Between the mounting nose and the gear cover of a nutrunner sits a block that carries the full 600 Nm reaction forward and holds the output shaft's seal; 300 are needed a year. Measured from the output axis and the nose's rear face, the nose joins at 0 and the cover at 47 mm, each with two M8 screws at ±31 mm across, 21 up, and two 8 × 20 mm dowels at ±32, 34 up. A 39.2 mm coupling turns in the first 35 mm, a 30 mm shaft with a 30 × 37 × 4 mm seal follows at the rear face, and a bearing boss on the cover, 47 mm wide with its rounded foot 20.2 mm up, reaches 8 mm forward; a neighbouring machine leaves 27.5 mm below the axis, and the width limit is 90 mm.

The two dowels at each face take the torque: 600 Nm / 64 mm = 9.4 kN each, or 187 MPa of shear in the dowel. On the wall of its hole, in which it stands 10 mm deep, that is 117 MPa on average and about four times as much at the mouth, 470 MPa, more than aluminium 6061-T6 stands. That calls for steel, so the block is milled from 42CrMo4 bought tempered, with no hardening afterwards.

Below the axis the outline is round, with a radius of 23.5 mm, which leaves 3.5 mm of wall round the 40 mm bore for the coupling. It widens as a wedge to 80 mm to reach the screws. The bore stops 36 mm in. The remaining 11 mm form a lip, bored 33 mm, with the seal's seat in its rear face.

One drilled hole on each side serves both M8 screws, threaded 19 mm deep from the front and 16 from the rear. Dowel holes are 7.98 mm in front, to grip, and 8.03 behind, to slip, because blind holes reamed piece by piece never match exactly. An open pocket clears the cover's boss by 0.2 mm.

The model, in CadQuery:

```python
"""Front block."""

import math
import cadquery as cq

BLOCK_X = 28
LOBE_X = 67
COVER_X = 75
TIGHT = 0.01  # what an m6 dowel measures over its nominal size
CUP_TIGHT = 0.02  # the seal's seat is bored N6, like that of the needle bearing behind it in the cover
PRESS = 0.03  # holes that hold a pin by their grip
LEAD = 0.5  # lead-in chamfers
TAP_DRILL = {3: 2.5, 4: 3.3, 5: 4.2, 6: 5, 8: 6.8, 10: 8.5}


def gripping(d):
    """The hole that holds an m6 dowel by a press fit."""
    return round(d + TIGHT - PRESS, 2)


def pair(x, y):
    return [(-x, y), (x, y)]


def polar(radius, angle):
    return (radius * math.cos(math.radians(angle)), radius * math.sin(math.radians(angle)))


WIDTH = 80
HALF = WIDTH / 2
LOBE_R, WEDGE_ANGLE = 23.5, 35
BLOCK_TOP = 42.5
BLOCK_HALF = [(HALF, BLOCK_TOP - 3), (HALF - 3, BLOCK_TOP)]
RIDGE_TOP = 132
TIE_SCREWS = pair(31, 21)
BLOCK_DOWELS = pair(32, 34)
DOWEL_D = 8
DOWEL_DEPTH = 10.5
DOWEL_SLIP_D = DOWEL_D + 0.03  # these blind holes are reamed piece by piece, so the one that slips over the dowel has play
SEAL_L = 4
NOSE_ROOM_D = 40
BLOCK_LIP_D, BLOCK_LIP_L, BLOCK_TAP_FRONT, BLOCK_TAP_REAR = 33, 11, 19, 16
NEEDLE = (30, 37, 20)
NEEDLE_SEAT_D = NEEDLE[1] - CUP_TIGHT
COVER_BOSS_Y, COVER_BOSS_R, COVER_BOSS_PLAY = 20.2, 20, 0.2  # the cover's boss reaches down into the block, round the idler's front bearing


def outline(half):
    """A symmetric outline through the corners (x, y) of its right half; below them, the wedge and the output lobe."""
    toe = polar(LOBE_R, -WEDGE_ANGLE)
    knee = (HALF, toe[1] + (HALF - toe[0]) / math.tan(math.radians(WEDGE_ANGLE)))
    right = [toe, knee, *half]
    return (
        cq.Workplane("XY")
        .polyline(right + [(-x, y) for x, y in reversed(right)])
        .threePointArc((0, -LOBE_R), toe)
        .close()
    )


def dowel_hole(body, side, d, depth, lead=0.3):
    """Reamed to depth, with the pilot drill's room below."""
    return (
        body.copyWorkplane(side)
        .pushPoints(BLOCK_DOWELS)
        .cskHole(d, d + 2 * lead, 90, depth)
        .copyWorkplane(side)
        .pushPoints(BLOCK_DOWELS)
        .hole(d - 0.2, depth + 1)
    )


def cover_boss(depth, play=0):
    return (
        cq.Workplane("XY", origin=(0, COVER_BOSS_Y - play + RIDGE_TOP, length))
        .rect(2 * (LOBE_R + play), 2 * RIDGE_TOP)
        .extrude(-depth)
        .edges("|Z")
        .fillet(COVER_BOSS_R + play)
    )


length = COVER_X - BLOCK_X
# holes from the front go toward +z; x is mirrored there, which the symmetric pairs allow
front = cq.Workplane(cq.Plane(origin=(0, 0, 0), xDir=(-1, 0, 0), normal=(0, 0, -1)))
rear = cq.Workplane("XY", origin=(0, 0, length))

block = outline(BLOCK_HALF).extrude(length)

# nose room, lip and seal seat
block = (
    block.copyWorkplane(front)
    .pushPoints([(0, 0)])
    .cskHole(NOSE_ROOM_D, NOSE_ROOM_D + 2 * LEAD, 90, length - BLOCK_LIP_L)
    .copyWorkplane(front)
    .pushPoints([(0, 0)])
    .hole(BLOCK_LIP_D)
    .copyWorkplane(rear)
    .pushPoints([(0, 0)])
    .cskHole(NEEDLE_SEAT_D, NEEDLE_SEAT_D + 2 * 0.3, 90, SEAL_L)
)

block = block.cut(cover_boss(COVER_X - LOBE_X + COVER_BOSS_PLAY, COVER_BOSS_PLAY))

# tie screws and dowels
block = (
    block.copyWorkplane(front)
    .pushPoints(TIE_SCREWS)
    .cboreHole(TAP_DRILL[8], 8, BLOCK_TAP_FRONT)
    .copyWorkplane(rear)
    .pushPoints(TIE_SCREWS)
    .hole(8, BLOCK_TAP_REAR)
)
block = dowel_hole(block, front, gripping(DOWEL_D), DOWEL_DEPTH)
block = dowel_hole(block, rear, DOWEL_SLIP_D, DOWEL_DEPTH)

result = block
```
